The part presses the end carton of a row, through a rubber facing of 120 × 60 × 5 mm that is bonded to it. It sits on the straight, upright edge of a stainless lever 10 mm thick, with its middle 75 mm below the lever's pivot; that edge runs on to 110 mm below the pivot. The push is 240 N, spread over the rubber. The cartons are 179 mm wide and 110 high. A gripper has three of them, so 900 are made a year.

The rubber needs a flat, stiff back, and the lever offers only a 10 mm edge. A plain plate joins the two.

I make it 124 × 64 mm, 2 mm larger than the rubber all round, so the facing's edge is backed everywhere and a slightly crooked bond doesn't overhang. All of its 64 mm height lies on the lever's straight edge, from 43 to 107 mm below the pivot, so the weld runs the full height on both sides.

Half the push, 120 N, acts 25 mm out from the lever's side and bends each wing with about 3 N m, only 8 MPa at 6 mm thickness. The thickness is there for the welding: heat on one side pulls a thin plate out of flat, its wings back toward the lever, and the rubber would then press only with its middle.

Stainless 304 matches the lever. The plate is laser-cut with 4 mm corners, which spare the cartons, and needs no holes.

CAD program (CadQuery, mm):

```python
"""Clamp bar, drawn lying flat: x along its width, y up, the rubber's side on z = 0 and the lever's on top. The origin is 75 mm below the lever's pivot."""

import cadquery as cq

FACING = (120, 60, 5)
PAD_THICK = 6

result = (
    cq.Workplane("XY")
    .rect(FACING[0] + 4, FACING[1] + 4)
    .extrude(PAD_THICK)
    .edges("|Z")
    .fillet(4)
)
```
